If the lift of our robot overruns, a shock absorber on the column must stop it. Design the piece on the carriage's back that meets the absorber, one for each end of travel.

From the carriage plate's back and its middle height:
- The absorber's axis is vertical, 47 mm behind the plate. Its button is 25 mm wide and must be met squarely, 160 mm above or below the middle.
- The column's wall is 69 mm behind the plate.
- On the way to the absorber, rack teeth pass 29 mm to one side of its axis and a sensor 28 mm to the other.
- A pinion reaches 133 mm below the middle. The plate's 84 mm hole for it ends 142 mm below the middle. A bellows frame begins at 163 mm, above and below.

The stop takes 150 J over 25 mm, at most about 7.5 kN. It happens rarely, but the piece must not bend. The carriage plate is steel and is finished afterwards. We need 400 a year.

This is a short cantilever, so its root decides the size. The moment is 7.5 kN x 47 mm = 353 N m. A bar 45 mm wide and 16 thick has a section modulus of 45 x 16²/6 = 1,920 mm³, which gives 184 MPa, about half of what S355 bears. At 12 mm it would be 326 MPa, too close to yielding for a safety stop.

The bar stands 61 mm off the plate. The button ends at 59.5 mm, so its whole face is met, and 8 mm remain to the column. The 45 mm width covers the button with 10 mm to spare on each side and keeps 6.5 mm from the rack.

With its outer face at 160 mm, the bar ends 3 mm before the bellows frame and 11 mm from the pinion.

It is sawn from flat bar, and its end at the plate is bevelled from both sides, which isn't drawn. It is welded right through its thickness, so the root is as strong as the bar. The outer bead must stay within the 3 mm to the bellows frame. The pinion's hole ends 2 mm from the lower bar, so it is bored to size after welding.

The part in OpenSCAD (millimetres):

```openscad
// Striker. It stands on z = 0, the carriage plate's back, and z points to the column.
//
// x = 0 is on the absorber's axis. y is vertical, and y = 0 lies 152 mm above or below the plate's middle.

$fn = 96;

MAST_W = 250;
FACE = MAST_W / 2;
RAIL_35_TOP = 55;
PAD_T = 14;
STRIKER_W = 45;
STRIKER_T = 16;
SWITCH_OUT = 6;
CARRIAGE_X = FACE + PAD_T + RAIL_35_TOP;
STRIKER_H = CARRIAGE_X - FACE - SWITCH_OUT - 2;
size = [STRIKER_W, STRIKER_T, STRIKER_H];

module bar() {
    translate([-size.x / 2, -size.y / 2, 0])
        cube(size);
}

bar();
```
